The steel handles of our pliers need something soft to hold, from about 28 mm behind the pivot to past the handle's end at 122 mm. Positions are from the pivot, with the jaws shut.

The handle is oval. At 28, 40, 61, 82 and 120 mm behind, it lies 5.6 to 11.8, 11.7 to 18.4, 19.0 to 25.8, 19.4 to 26.0 and 19.7 to 23.4 mm out from the centre line, and is 7.2, 6.8, 6.5, 6.0 and 3.7 mm thick.

On its inner side a spring, 0.6 x 4.5 mm, sits on a flat splayed 29 degrees. Its rivet is 13.3 mm out and 44.4 mm behind, with a 2.8 mm head 1 mm above the flat. From 5.5 mm ahead of the rivet, the handle lies 1.2 mm below that flat. The spring runs forward and out past your part, and must stay free to bend toward the handle. It has only that one rivet, so keep it from turning.

The hand squeezes with up to 150 N, all day, and is often damp. No glue. Both handles take the same piece: 60,000 a year.

A closed-end sleeve of soft TPE can be stretched on without glue, and 60,000 a year pays for a mould. It is moulded on a loose core and blown off it.

The outside is a full oval, up to 9.4 mm thick and tapering to the rear, so no edge meets the palm. The wall is about 1 to 1.5 mm and thins toward the mouth. Over the long edges of the spring's pocket it is only about 0.65 mm.

Behind the spring the bore is 0.25 mm a side smaller than the handle, which makes it cling. Further forward it follows the handle's bend, so the sleeve can't turn.

The spring lies in a pocket with 0.1 mm of play on each side. That keeps it straight on its single rivet, while the space below it lets it bend. A round recess takes the rivet's head.

The mouth is cut to a 15 mm curve with a 0.4 mm rounded lip. A 1.3 mm hole in the end lets out the air that would otherwise be trapped as the sleeve goes on.

The model, in FreeCAD:

```python
"""Grip."""

import FreeCAD as App
import Part
from FreeCAD import Vector
from math import cos, radians, sin

REST = 12  # opening at rest, degrees
THICK = 8
BOX_W = 13
SPLAY, SPLAY_Y = 29, -18.5
LEAF_ROOT = 18
BOW = 5
LEAF_T = 0.6
LEAF_W = 4.5
SEAT_DOWN, SEAT_W = 26, 6.6  # from the shank's bend to the rivet; the handle's width there
SEAT_FRONT, SEAT_REAR, SEAT_R = 3.5, 4, 2.5
RELIEF, RELIEF_RUN = 1.2, 2  # before its seat the leaf stands free of the handle
RIVET_HEAD = 2.8
RIVET_HEAD_H = 0.4
SHANK = ((-9, -11, 10, 14), (-13, -9, 6, 10.7), (-17, -7.8, 2.8, 8.8), (-22, -8.9, 0, 7.8), (-28, -12, -3, 7.2))
HANDLE = ((-34, -15.4, -6.6, 6.9), (-40, -18.7, -9.8, 6.8), (-47, -22, -13.5, 6.7), (-54, -24.6, -17, 6.6),
          (-61, -25.8, -19, 6.5), (-70, -26.2, -19.5, 6.3), (-82, -26, -19.4, 6), (-95, -25.3, -19.3, 5.4),
          (-108, -24.3, -19.4, 4.7), (-120, -23.4, -19.7, 3.7))
GRIP = ((-23, -9.7, 0.8, 9.2), (-33, -15.8, -4.9, 9.4), (-40, -19.8, -8.6, 9.4), (-47, -23.3, -12.1, 9.3),
        (-54, -25.9, -15.7, 9.2), (-61, -27.1, -17.7, 9.1), (-70, -27.5, -18.2, 8.9), (-82, -27.3, -18.1, 8.6),
        (-95, -26.6, -18, 8), (-108, -25.6, -18.1, 7.3), (-120.5, -24.6, -18.5, 6.1))
HANDLE_FULLNESS, GRIP_FULLNESS = 0.71, 0.75  # 0.71 is an ellipse
GRIP_MOUTH, LIP_R = 28.2, 0.4  # below the pivot, when the tool is at rest
SAG_X, SAG_R = -11, 15  # the mouth is lowest over the shank, and rises toward the leaf
STRETCH, STRETCH_Y = 0.25, -50  # behind the leaf the grip's bore is so much tighter than the handle, a side
POCKET_PLAY = 0.1  # between the leaf and the grip
VENT_D = 1.3  # in the grip's end, for the air as it is pushed on


def upright(origin, angle):
    """A plane square to the arm's flat side, its X axis at this angle to the arm's."""
    c, s = cos(radians(angle)), sin(radians(angle))
    return App.Placement(origin, App.Rotation(Vector(c, s, 0), Vector(0, 0, 1), Vector(s, -c, 0)))


HALF = BOX_W / 2
LEAN = REST / 2
SEAT = upright(upright(Vector(-HALF, SPLAY_Y, 0), 90 - SPLAY).multVec(Vector(-SEAT_DOWN, 0, SEAT_W)), 90 - SPLAY)
MOUTH = upright(upright(Vector(0, 0, 0), LEAN).multVec(Vector(0, 0, GRIP_MOUTH)), LEAN)
TOE = SPLAY + LEAN + BOW  # turns the leaf's tip parallel to the centre line


def on_seat(along, off=0):
    return SEAT.multVec(Vector(along, 0, off))


MOUTH_X = MOUTH.Rotation.multVec(Vector(1, 0, 0))
LEAF_SLANT = (-on_seat(LEAF_ROOT, LEAF_T / 2).dot(MOUTH_X) - LEAF_T / 2) / sin(radians(TOE))


def spline(points):
    curve = Part.BSplineCurve()
    curve.interpolate(points)
    return curve


def point_at(guide, y):
    """The point of a descending guide curve at this y, found by halving."""
    low, high = guide.FirstParameter, guide.LastParameter
    for _ in range(40):
        middle = (low + high) / 2
        if guide.value(middle).y > y:
            low = middle
        else:
            high = middle
    return guide.value((low + high) / 2)


def oval_bar(rows, fullness, steps=28):
    """A loft through evenly spaced ovals between two guide curves, and a round end."""
    back = spline([Vector(outer, y, thick) for y, outer, _, thick in rows])
    belly = spline([Vector(inner, y, thick) for y, _, inner, thick in rows])
    first, last, ovals = rows[0][0], rows[-1][0], []
    for y in (first + (last - first) * i / steps for i in range(steps + 1)):
        outer, inner = point_at(back, y), point_at(belly, y)
        ovals.append((y, (outer.x + inner.x) / 2, (inner.x - outer.x) / 2, outer.z / 2))
    _, x, a, b = ovals[-1]
    dome = [(last - b * sin(turn), x, a * cos(turn), b * cos(turn)) for turn in map(radians, range(0, 90, 20))]
    half = [(1, 0), (fullness, fullness), (0, 1), (-fullness, fullness)]
    ring = half + [(-u, -v) for u, v in half]

    def loft(stretch):
        wires = []
        for y, x, a, b in stretch:
            points = [Vector(x + a * u, y, b * v) for u, v in ring]
            oval = Part.BSplineCurve()
            oval.interpolate(Points=points, PeriodicFlag=True, Parameters=[float(i) for i in range(len(ring) + 1)])
            wires.append(Part.Wire([oval.toShape()]))
        return Part.makeLoft(wires, True, False, False, 8)

    return loft(ovals).fuse(loft(dome))


def prism(points, half):
    """An upright prism on this outline, reaching as far below the XY plane as above it."""
    corners = [Vector(p.x, p.y, -half) for p in points]
    return Part.Face(Part.makePolygon(corners + corners[:1])).extrude(Vector(0, 0, 2 * half))


def flat_sides():
    """The flat sides of the arm below its bend. They trim the oval handle as far as the leaf's seat, and stand clear of it behind."""
    step, seat_end = on_seat(SEAT_FRONT + RELIEF_RUN, -RELIEF), on_seat(-SEAT_REAR)
    round_handle = [on_seat(-12, 4), Vector(0, -130, 0), Vector(-40, -130, 0), Vector(-40, -65, 0), on_seat(-16, -SEAT_W)]
    sides = prism(
        [on_seat(SEAT_DOWN, -RELIEF), step, on_seat(SEAT_FRONT), seat_end, *round_handle, Vector(-HALF, SPLAY_Y, 0)],
        THICK,
    )
    corners = [
        min(sides.Edges, key=lambda edge: edge.CenterOfMass.distanceToPoint(corner)) for corner in (step, seat_end)
    ]
    return sides.makeFillet(SEAT_R, corners)


def grip_body():
    sag = Part.makeCylinder(SAG_R, 2 * THICK, MOUTH.multVec(Vector(SAG_X, 0, -SAG_R)) - Vector(0, 0, THICK))
    body = oval_bar(GRIP, GRIP_FULLNESS).cut(sag)
    lip = [edge for face in body.Faces if isinstance(face.Surface, Part.Cylinder) for edge in face.Edges]
    return body.makeFillet(LIP_R, lip)


def grip_bore():
    """The handle's shape, a pocket that keeps the leaf straight and lets it flex, and the vent."""
    snug = [row for row in SHANK + HANDLE if row[0] > STRETCH_Y]
    tight = [(y, outer + STRETCH, inner - STRETCH, thick - 2 * STRETCH) for y, outer, inner, thick in HANDLE if y <= STRETCH_Y]
    handle = oval_bar((*snug, *tight), HANDLE_FULLNESS)
    end, outer, inner, _ = HANDLE[-1]
    heel, bow = (-SEAT_REAR, LEAF_T + POCKET_PLAY), (LEAF_ROOT, LEAF_T + POCKET_PLAY)
    toe = (bow[0] + LEAF_SLANT * cos(radians(BOW)), bow[1] + LEAF_SLANT * sin(radians(BOW)))
    pocket_half = LEAF_W / 2 + POCKET_PLAY
    pocket = prism(
        [on_seat(*point) for point in ((heel[0], -SEAT_W / 2), (toe[0], -SEAT_W / 2), toe, bow, heel)],
        pocket_half,
    )
    rivet_half = LEAF_T + RIVET_HEAD_H
    rivet = Part.makeCylinder(
        RIVET_HEAD / 2, 2 * rivet_half, on_seat(0, -rivet_half), SEAT.Rotation.multVec(Vector(0, 0, 1))
    )
    vent = Part.makeCylinder(VENT_D / 2, 2 * THICK, Vector((outer + inner) / 2, end - THICK, 0), Vector(0, 1, 0))
    return flat_sides().common(handle).fuse(pocket).fuse(rivet).fuse(vent)


result = grip_body().cut(grip_bore())
Part.show(result)
```
